The rear of a router's head holds a belt drive, terminals and cables. It needs a cover over back, top and front; separate side plates close its ends.

Datum: the back of the carriage plate (y rearward) and the top of a shelf on it (z up).

- Shelf: 236 mm wide, from y = 0 to 185, 20 mm thick. The drive on it rises to z = 198.
- A motor plate, also 236 wide, reaches forward to y = -92, its top at z = 196. On it stands a motor 86 mm square, centred at y = -42.5, that rises to z = 339, and two 20 mm square posts at x = ±73, y = -45.
- The front cover's roof ends at y = -104, z = 144.
- Cables enter from behind at x = -62, z = 127, and leave upward at x = -10, y = 75, each through a 58 x 44 mm grommet for 2 mm sheet.
- A cable-chain arm is screwed through the cover into the shelf's rear edge, with M6 at x = 30 and 80.

Heavy wood dust; 300 a year.

One strip of 2 mm DC01, as wide as the shelf, wraps over the head with three bends: up the back, across a roof at z = 263, down a small bevel and the front. It ends 1 mm above the front cover's roof. The flat side plates then need no bends of their own.

The roof clears the drive by over 60 mm, but the upright motor is taller. I let it stand out through a 90 mm square opening, which keeps the hood low. Two 23 mm openings pass the posts. The front has no opening: a window of 184 x 46 mm above the motor plate would let wood dust in on the drive and the terminals. The side plate that isn't welded on gives access. Some fine dust will still sift in round the motor and the posts, and has to be vacuumed out from that side.

Both grommets have their 58 x 44 mm openings. At the back, two 9 mm holes let the arm's screws through with play, so the arm clamps the hood to the shelf.

All openings are cut flat on the laser before bending. With a bevel of 11 mm, the motor's opening would come within 3 mm of the bend between roof and bevel, so its edge would hang over the die's groove and bulge. The bevel is therefore 7 mm. That leaves almost 7 mm, and a 12 mm groove reaches only 6 mm from the bend's middle. I ask the side plates' designer for the same 7 mm bevel; with 11 mm there, a slit of 0.8 mm would stay open at each end. The hood is powder coated after one side plate is welded on.

CAD program (CadQuery, mm):

```python
"""Hood. x counts from the shelf's middle, y from the back of the carriage plate, and z from the floor: the shelf's top is at z = 1379."""

import math
import cadquery as cq

SHEET = 2
BEND_R = 2
CLEAR = {3: 3.4, 4: 4.5, 5: 5.5, 6: 6.6, 8: 9, 12: 13.5}
BED_X = 650
BLOCK = {25: dict(w=48, h=40, gap=5.5, l=84, steel=58, holes=(35, 35), depth=8),
         20: dict(w=44, h=30, gap=4.6, l=77.5, steel=50.5, holes=(36, 32), depth=6)}
LAND_T = 10
RACK_W = 22
SEAT_X = 725
UPRIGHT_TOP = 1036
BEAM_H = 250
BEAM_FOOT_T = 20
BEAM_Z = UPRIGHT_TOP + BEAM_FOOT_T + BEAM_H / 2
BEAM_TOP = BEAM_Z + BEAM_H / 2
X_RACK_LAND_T = 8
REACH = SEAT_X - (BED_X + LAND_T + RACK_W / 2)
MOTOR = 86
CARRIAGE_T = 20
SHELF_W = 236
SHELF_T = 20
SHELF_TOP = BEAM_TOP + X_RACK_LAND_T + RACK_W / 2 + REACH
RISER_T = 15
SLIDE_BACK = -(CARRIAGE_T + RISER_T + BLOCK[20]["h"])
SCREW_Y = (SLIDE_BACK - CARRIAGE_T) / 2
MAST_X = 73
MAST_Y = -45
MAST_POST = 20
HEAD_Z = (1065, 1523)
HOOD_Y = (-103, 187)
HOOD_Z = (1345, 1642)
HOOD_CABLE_WAY = (-62, 1506)
HOOD_BEVEL = 7  # keeps the bend almost 7 from the motor's opening; the side plates need the same
ROOF_WAY = (-10, 75)
CABLE_WINDOW = (58, 44)
ARM_SCREWS = (30, 80)

MAST_POSTS = [(-MAST_X, MAST_Y), (MAST_X, MAST_Y)]
ARM_SCREW_POINTS = [(x, SHELF_TOP - SHELF_T / 2) for x in ARM_SCREWS]

(front, back), (low, high) = HOOD_Y, HOOD_Z

# section of the bent sheet, as (y, z)
inset = SHEET * math.tan(math.radians(22.5))
outer = [(back, low), (back, high), (front + HOOD_BEVEL, high),
         (front, high - HOOD_BEVEL), (front, HEAD_Z[1] + 1)]
inner = [(back - SHEET, low), (back - SHEET, high - SHEET), (front + HOOD_BEVEL + inset, high - SHEET),
         (front + SHEET, high - HOOD_BEVEL - inset), (front + SHEET, HEAD_Z[1] + 1)]
hood = (
    cq.Workplane("YZ", origin=(-SHELF_W / 2, 0, 0))
    .polyline(outer + inner[::-1])
    .close()
    .extrude(SHELF_W)
)
for corners, r in ((outer[1:-1], BEND_R + SHEET), (inner[1:-1], BEND_R)):
    for y, z in corners:
        hood = hood.edges(cq.selectors.NearestToPointSelector((0, y, z))).fillet(r)


def roof_windows(points, width, height, r=5):
    return (
        cq.Workplane("XY", origin=(0, 0, high))
        .pushPoints(points)
        .rect(width, height)
        .extrude(-SHEET)
        .edges("|Z")
        .fillet(r)
    )


back_plane = cq.Workplane("XZ", origin=(0, back, 0))
cable_window = (
    back_plane.center(*HOOD_CABLE_WAY)
    .rect(*CABLE_WINDOW)
    .extrude(SHEET)
    .edges("|Y")
    .fillet(5)
)
arm_holes = back_plane.pushPoints(ARM_SCREW_POINTS).circle(CLEAR[8] / 2).extrude(SHEET)

result = (
    hood.cut(roof_windows([(0, SCREW_Y)], MOTOR + 4, MOTOR + 4))
    .cut(cable_window)
    .cut(roof_windows(MAST_POSTS, MAST_POST + 3, MAST_POST + 3, 2))
    .cut(roof_windows([ROOF_WAY], *CABLE_WINDOW))
    .cut(arm_holes)
)
```
